An electric ram swings a subsea arm sideways by pushing and pulling on this fork, which sits on a 12 mm aluminium cheek. The datum is the upright axis of the ram's pin, 8.5 mm off the cheek's face. The cheek offers two M8 threads 22 mm behind the axis, 10 mm above and below the middle, and a 6 mm dowel 33 mm behind it, standing out 8 mm. With the arm at full reach, its truss plate stands behind the fork: 20 mm below the middle, it begins 41.6 mm behind the axis. The rod's end is 13 mm thick and 16 mm wide and reaches 10 mm past the pin. Its line starts square to the cheek and turns 122 degrees round the pin, passing through a notch in the cheek. The pin has 40.8 mm between head and nut and turns in two composite bushes, 12 mm outside and 8 mm long, with 1.5 mm flanges against the rod. The peak force is 4.3 kN either way, in sea water. Yearly need: 30.

The worst pull is square to the cheek, because the pin overhangs the screws by 22 mm. I let the heel run 39 mm behind the pin, 17 mm past the screws. The pull then pries 4.3 x 39 / 17 / 2 = 4.9 kN into each M8 screw. Forces along the cheek go into the dowel.

The fork is milled from a block of 316, 40 mm high and 17 mm deep. Its slot is 16.6 mm: the rod, two flanges and 0.3 mm of play a side. The slot is open front and back so the rod can swing through. It ends 13 mm behind the pin, which clears the rod's corners. Each ear is 11.7 mm thick and holds a whole bush. Both bores are reamed in line before the slot parts the ears. The screw heads sink into 14 mm counterbores and clamp 9 mm of metal.

The model, in CadQuery:

```python
"""Clevis. Takes the slew rod on the far cheek. The rod's 4.3 kN pry 4.9 kN into each screw, a third of its preload, and the seat stays shut; along the cheek the dowel bears them.
The origin lies on the arm's slew axis, z up, at the fork's middle height. The pin's axis stands at x = 25, y = 53.5, the cheek's face is y = 45, and the screws lie toward +x"""

from math import radians, tan
import cadquery as cq

CLEAR = {3: 3.4, 4: 4.5, 5: 5.5, 6: 6.6, 8: 9, 10: 11}
ROD_BUSH = (10, 12, 8, 16, 1.5)
HINGE_BLOCK = 66
CHEEK = 12
CHEEK_OUT = HINGE_BLOCK / 2 + CHEEK
SLEW_EYE, CLEVIS_HEEL = (25, 53.5), 64  # the heel clears the truss at full reach
CLEVIS_SCREWS, CLEVIS_DOWEL, CLEVIS_DOWEL_AT = [(47, -10), (47, 10)], (6, 16), (58, 0)  # screws and dowel lie evenly about the rod's line
FORK, FORK_SLOT = 40, 16.6  # height of the fork, width of its slot


def drill_point(diameter):
    return diameter / 2 / tan(radians(59))


def dowelled(diameter, depth):
    """A reamed blind hole, drilled 1.5 deeper."""
    core = round(diameter - 0.2, 1)
    x, z = CLEVIS_DOWEL_AT
    return (
        cq.Workplane("XY", origin=(x, CHEEK_OUT, z))
        .polyline([
            (0, 0),
            (diameter / 2, 0),
            (diameter / 2, depth),
            (core / 2, depth),
            (core / 2, depth + 1.5),
            (0, depth + 1.5 + drill_point(core)),
        ])
        .close()
        .revolve(360, (0, 0), (0, 1))
    )


CLEVIS_FACE, CLEVIS_SEAT, CLEVIS_THROAT = 2 * SLEW_EYE[1] - CHEEK_OUT, CHEEK_OUT + 9, SLEW_EYE[0] + 13

x, y = SLEW_EYE
ear = y - CHEEK_OUT

part = (
    cq.Workplane("XY")
    .moveTo(x, CHEEK_OUT)
    .lineTo(CLEVIS_HEEL, CHEEK_OUT)
    .lineTo(CLEVIS_HEEL, CLEVIS_FACE)
    .lineTo(x, CLEVIS_FACE)
    .threePointArc((x - ear, y), (x, CHEEK_OUT))
    .close()
    .extrude(FORK / 2, both=True)
    .edges(">(1,1,0)")
    .fillet(3)
)

slot = cq.Workplane("XY", origin=(0, CHEEK_OUT, 0)).box(
    CLEVIS_THROAT, CLEVIS_FACE - CHEEK_OUT, FORK_SLOT, centered=(False, False, True)
)
eye = cq.Workplane("XY").center(x, y).circle(ROD_BUSH[1] / 2).extrude(FORK, both=True)
part = part.cut(slot).cut(eye)

part = (
    part.copyWorkplane(cq.Workplane("ZX", origin=(0, CLEVIS_FACE, 0)))
    .pushPoints([(z, x) for x, z in CLEVIS_SCREWS])
    .cboreHole(CLEAR[8], 14, CLEVIS_FACE - CLEVIS_SEAT)
)

result = part.cut(dowelled(CLEVIS_DOWEL[0], CLEVIS_DOWEL[1] / 2 + 0.5))
```
